We need the fixed half of a detent that holds a drone's folding arm open or shut; it also closes the hinge and guides the arm's free end.

Heights run along the hinge axis from the arm's seat:

- The arm's end face is at 9.5. Its bore is 6.15 across there and narrows by 0.55° a side, to 6.0 at its floor at 1.6.
- In the bore an acetal cam turns with the arm. A spring pushes it toward the cap with 21 to 26 N. Its ridge runs right across, 0.9 high, 0.5 wide at the crest, with 40° flanks. At rest the crest is at 8.2; it may be pushed back 0.55.
- Left hinges: the ridge stands at -55° from x open, +55° or +60° folded. Right hinges: mirrored.
- A 2 mm pin passes through; its head keeps the cap down.
- Two posts end at 9.7, at x -9, y ±4.5, with pilot holes for 1.4 screws.

The arm pushes sideways with about 11 N. Greased, outdoors, 240,000 a year.

Lobes that rub under 26 N and a plate that must not creep call for a stiff plastic: PA6 with 30 % glass, injection moulded. Greased, it also slides easily on acetal.

The plate is 1.6 thick and lies on the posts, 0.2 clear of the turning arm. Under it a boss of 5.94 enters the bore, which is 6.13 to 6.15 across there, and is the arm's second bearing, with about 0.2 play.

Two lobes stand on the boss, opposite each other, each reaching 55° to either side of the x axis. Their ends are 40° ramps like the ridge's flanks. At both ends of the travel the ridge therefore lies on a ramp and is driven onward, which presses the arm on its stop. The lobes' crests are at 7.65, so the ridge has to go back by 0.55 to pass.

The pin has a 2.2 hole and the screws 1.7 holes. All features lie along the axis, so the mould opens straight.

The part in CadQuery (millimetres):

```python
"""Hinge cap."""

import math
import cadquery as cq

SIDES = (1, -1)  # left, right
CLEAR_D = 1.7
ROOT_H = 9.5
BORE_R = 3.0
ROOT_FLOOR = 1.6
PIN_D = 2
PIN_PLAY = 0.2
SPRING_FITTED = 4.4
CAM_T = 1.3
TOOTH_H, TOOTH_TIP, TOOTH_RAMP, TOOTH_IN, TOOTH_REST = 0.9, 0.25, 40, 0.55, 55  # with silicone grease on ramps and keys it lets go at about 0.08 N m
CAP_GAP, CAP_T, CAP_R, CAP_SCREW = 0.2, 1.6, 3.8, (-9, 4.5)
CAM_Z = ROOT_FLOOR + SPRING_FITTED
CAP_Z = ROOT_H + CAP_GAP


def tan(angle):
    return math.tan(math.radians(angle))


def polar(radius, angle):
    return radius * math.cos(math.radians(angle)), radius * math.sin(math.radians(angle))


valley = CAM_Z + CAM_T + 2 * TOOTH_H - TOOTH_IN
ex, ey = CAP_SCREW

# plate
cap = (
    cq.Workplane("XY", origin=(0, 0, CAP_Z))
    .polyline([
        (CAP_R, -CAP_R), (CAP_R, CAP_R), (-3, CAP_R), (ex + 1, ey + 1.9),
        (ex - 1.9, ey + 1.9), (ex - 1.9, -ey - 1.9), (ex + 1, -ey - 1.9), (-3, -CAP_R),
    ])
    .close()
    .extrude(CAP_T)
)
cap = cap.edges("|Z").edges(">X").fillet(CAP_R - 0.3)
cap = cap.edges("|Z").edges(cq.selectors.BoxSelector((-3.1, -5, 0), (-2.9, 5, 15))).fillet(2)
cap = cap.edges("|Z").edges(cq.selectors.BoxSelector((ex - 3, -8, 0), (ex + 1.1, 8, 15))).fillet(1.5)

# spigot
cap = cap.union(
    cq.Workplane("XY", origin=(0, 0, valley)).circle(BORE_R - 0.03).extrude(CAP_Z + 0.1 - valley)
)

# teeth
apex = (TOOTH_TIP - (TOOTH_H - TOOTH_IN) / tan(TOOTH_RAMP)) / polar(1, TOOTH_REST)[1]  # the ramps touch the ridge when the arm is open
dx, dy = polar(12, TOOTH_REST)
back = apex + dx
tip = apex + TOOTH_H / tan(TOOTH_RAMP) / polar(1, TOOTH_REST)[1]
tip_dy = (back - tip) * tan(TOOTH_REST)
tooth = (
    cq.Workplane("XY", origin=(0, 0, valley))
    .polyline([(apex, 0), (back, -dy), (back, dy)])
    .close()
    .workplane(offset=-TOOTH_H)
    .polyline([(tip, 0), (back, -tip_dy), (back, tip_dy)])
    .close()
    .loft(ruled=True)
    .intersect(cq.Workplane("XY").circle(BORE_R - 0.1).extrude(12))
)
cap = cap.union(tooth).union(tooth.mirror("YZ"))

# pin and screw holes
cap = cap.cut(cq.Workplane("XY").circle((PIN_D + PIN_PLAY) / 2).extrude(15))
cap = cap.cut(
    cq.Workplane("XY").pushPoints([(ex, v * ey) for v in SIDES]).circle(CLEAR_D / 2).extrude(15)
)

result = cap
```
